Between a motor's rotor and its end wall sits a magnetic angle sensor, which needs a carrier that also screens it from the motor's field. Taking the end wall's inner face as zero and measuring towards the rotor, the sensor's board (85 mm outside, 50 mm bore, three M2.5 screws on a 77 mm circle) has its underside at 6 mm, on 0.5 mm shims, and the magnet rotor begins at 13.5 mm; the 47.5 mm shaft passes through the middle. The wall has a 90 mm opening, of which 2 mm of depth is free for centring, and three M2.5 threads on 96 mm, in line with the board's screws at 30°, 150° and 270°, while the winding leaves 101 mm of width, opening to 103 mm within 3.5 mm of the wall. Yearly need: 300.

Screening calls for iron round the sensor, so this is a cup of S235 mild steel, turned and zinc plated. An aluminium cup would let the field through.

The floor is 3 mm thick and faces the rotor, 4 mm away from it. It carries the board on three M2.5 threads. Its 48.5 mm hole leaves 0.5 mm round the shaft, so little field can enter there. The side wall is 2 mm, from 86 to 90 mm, which gives the 85 mm board room to drop in.

A 102 mm rim, 2.5 mm thick, takes the three screws into the end wall and stays in the wider space beside the winding. Above it a spigot of 89.9 mm, 1.5 mm long, centres the cup in the wall's opening. Spigot, seating face and floor are turned in one chucking, so the board lies square to the shaft. The holes are drilled in a jig.

The part in build123d (millimetres):

```python
"""Encoder cup. Steel chamber under the end wall: it carries the board and screens it from the motor's field.

The finished cup has z = 0 at its floor's underside, which faces the rotor; z runs towards the end wall, whose inner face lies at z = 9.5.
The heights in the constants and sections count from the motor's output face, and CUP_Z is taken off them.
"""

import math
from build123d import *

PITCH = {2.5: 0.45, 3: 0.5, 4: 0.7, 5: 0.8, 6: 1.0, 12: 1.5}
CLEARANCE = {2.5: 2.9, 3: 3.4, 4: 4.5, 5: 5.5}
LEAD_IN = 0.5  # chamfer on bores, spigots and seats
EDGE = 0.3  # chamfer on holes and small edges
PILOT_PLAY = 0.1  # comes off each large spigot, H8/f7
BODY_L = 90
BODY_Z = 25
FLANGE_Z = BODY_Z + BODY_L
END_WALL_T = 7.5
OPENING_D = 90
END_WALL_Z = FLANGE_Z - END_WALL_T
CUP_Z, CUP_FLOOR, CUP_ID, CUP_HOLE, CUP_RIM_D, CUP_RIM_T, CUP_SPIGOT_L = END_WALL_Z - 9.5, 3, 86, 48.5, 102, 2.5, 1.5
CUP_PCD, CUP_SCREWS, CUP_ANGLE = 96, 3, 30
BOARD_PCD = 77


def polar(radius, angle):
    return radius * math.cos(math.radians(angle)), radius * math.sin(math.radians(angle))


def bolt_circle(pcd, count, start=0):
    return [polar(pcd / 2, start + 360 * i / count) for i in range(count)]


def chamfered(corners):
    """A closed half section of (diameter, z) or (diameter, z, chamfer) corners as plain (diameter, z) points."""
    points = []
    for i, (d, z, *size) in enumerate(corners):
        if not size:
            points.append((d, z))
            continue
        for other in (corners[i - 1], corners[(i + 1) % len(corners)]):
            share = size[0] / math.hypot((other[0] - d) / 2, other[1] - z)
            points.append((d + (other[0] - d) * share, z + (other[1] - z) * share))
    return points


def half_section(corners, base=0):
    """The sketch to revolve, lowered by the height at which the piece sits."""
    with BuildSketch(Plane.XZ) as section:
        Polygon(*[(d / 2, z - base) for d, z in chamfered(corners)], align=None)
    return section.sketch


def face_up(z):
    return Plane.XY.offset(z)


def face_down(z):
    return Plane((0, 0, z), x_dir=(1, 0, 0), z_dir=(0, 0, -1))


def holes_on(plane, points):
    """Hole places on a level face, given as seen from above."""
    return Locations(*[Location(plane.shift_origin((x, y, plane.origin.Z))) for x, y in points])


def core_depth(size, thread):
    return thread + 3 * PITCH[size]


def tapped(size, thread, blind=True):
    """Threaded holes at the current places, with a chamfered mouth."""
    CounterSinkHole(size / 2, size / 2 + EDGE, thread, counter_sink_angle=90)
    if blind:
        Hole((size - PITCH[size]) / 2, core_depth(size, thread))


CUP_TOP = END_WALL_Z + CUP_SPIGOT_L
CUP_OUTSIDE = [(OPENING_D, CUP_Z, LEAD_IN), (OPENING_D, END_WALL_Z - CUP_RIM_T), (CUP_RIM_D, END_WALL_Z - CUP_RIM_T, EDGE), (CUP_RIM_D, END_WALL_Z, EDGE),
               (OPENING_D - PILOT_PLAY, END_WALL_Z), (OPENING_D - PILOT_PLAY, CUP_TOP, EDGE)]
CUP_INSIDE = [(CUP_HOLE, CUP_Z, EDGE), (CUP_HOLE, CUP_Z + CUP_FLOOR, EDGE), (CUP_ID, CUP_Z + CUP_FLOOR), (CUP_ID, CUP_TOP, EDGE)]
CUP_HOLES = bolt_circle(CUP_PCD, CUP_SCREWS, CUP_ANGLE)
BOARD_HOLES = bolt_circle(BOARD_PCD, CUP_SCREWS, CUP_ANGLE)

with BuildPart() as cup:
    revolve(half_section(CUP_OUTSIDE + CUP_INSIDE[::-1], CUP_Z), Axis.Z)
    with holes_on(face_up(END_WALL_Z - CUP_Z), CUP_HOLES):
        Hole(CLEARANCE[2.5] / 2)
    with holes_on(face_down(0), BOARD_HOLES):
        tapped(2.5, CUP_FLOOR, blind=False)

result = cup.part
```
